Air in a small vacuum's dust bin must go through the filter, not round it. The filter's frame lifts out for washing, and this part closes the gap between frame and bin.
- Bin inside, at the frame's level: 67.3 x 103.5 mm, with slightly drafted plastic walls.
- Frame: a flat plate, 67.0 x 103.2, with an upstand of 55.6 x 90.6 on it, about central; the filter is inside the upstand.
- The part lies on the plate, round the upstand, and leaves with the frame.
- Suction above the plate: up to 2.7 kPa with a clogged filter.
- Dust, hair and rinsing under the tap; opened monthly by hand, without tools.
- Quantity: 100,000 a year.

The gap is only 0.1 to 0.2 mm a side, but it runs right round the bin. A soft flat lip closes it, and as a flat ring it can be cut from 1 mm EPDM sheet on a steel-rule die. EPDM stands water and needs no mould here.

The outside is 68.0 x 104.2, about 0.35 larger than the bin on each side. The edge bends a little and wipes the walls, yet the frame should still lift out by hand. The hole is 55.2 x 90.2, so the ring stretches 0.2 a side over the upstand, which centres it and keeps it in place for gluing.

The strip is 6 to 7 wide, and the plate carries nearly all of it. With a clogged filter, 2.7 kPa on 21 cm² could lift it with 5.7 N. Its grip alone doesn't hold that. The stretch is 0.7% across and 0.4% along; at about 5 MPa the end strips pull with 0.25 N each and the side strips with 0.14 N. Together they press on the upstand's four faces with 1.6 N, so even at a friction of 1 the grip is 1.6 N.

On its grip alone the ring could therefore lift and let dust past. So it is glued: a line of cyanoacrylate for EPDM under the ring's inner 3 mm, all round, bonds it to the frame's ABS plate. Over the 291 mm round the hole, 5.7 N is 0.02 N per mm, far less than it takes to peel a sound bond on EPDM. The outer 3 to 4 mm stay free to bend, but are five to eight times as stiff as the full 6 to 7 mm. The glued ring is still to be tested at 2.7 kPa, after rinsing, and for whether the frame lifts out by hand.

The model, in build123d:

```python
"""Filter seal. A lip that wipes the bin's walls, so that no air passes the filter by. Its inner 3 mm are glued to the filter's frame."""

from build123d import *

THIN = 1.6
DRAFT = 0.6
BIN_X = (-94, 24)
BIN_FRONT = 46
BIN_REAR = 153
PARTITION_X = -46
FILTER = (-37, 15, 56, 143)


def rect(x0, x1, y0, y1, r=0):
    with BuildSketch() as s:
        with Locations(((x0 + x1) / 2, (y0 + y1) / 2)):
            RectangleRounded(abs(x1 - x0), abs(y1 - y0), r) if r else Rectangle(abs(x1 - x0), abs(y1 - y0))
    return s.sketch


def grown(limits, by):
    return limits[0] - by, limits[1] + by, limits[2] - by, limits[3] + by


def prisms(sketches, z0, z1, draft=DRAFT, on=Plane.XY):
    """Sketches extruded from the height z0, where they have their size, to z1, narrowing by the draft."""
    faces = [f if f.normal_at().Z > 0 else -f for s in (sketches if isinstance(sketches, list) else [sketches]) for f in s.faces()]
    solids = [Solid.extrude_taper(f, (0, 0, abs(z1 - z0)), draft) if draft else Solid.extrude(f, (0, 0, z1 - z0)) for f in faces]
    return [on.offset(z0).location * (s if s.center().Z * (z1 - z0) > 0 else s.mirror(Plane.XY)) for s in solids]


def pad(sketches, z0, z1, draft=DRAFT, on=Plane.XY):
    add(prisms(sketches, z0, z1, draft, on))


def slab(sketches, z0, z1, on=Plane.XY):
    """A pad too low to need draft."""
    pad(sketches, z0, z1, 0, on)


def dust_plan(inset, corner=1.4):
    return rect(PARTITION_X - 0.8 + inset, BIN_X[1] - inset, BIN_FRONT + inset, BIN_REAR - inset, corner)


def filter_plan(grow=0):
    return rect(*grown(FILTER, grow))


with BuildPart() as seal:
    slab(dust_plan(THIN - 0.2) - filter_plan(1.6), 0, 1)

result = seal.part
```
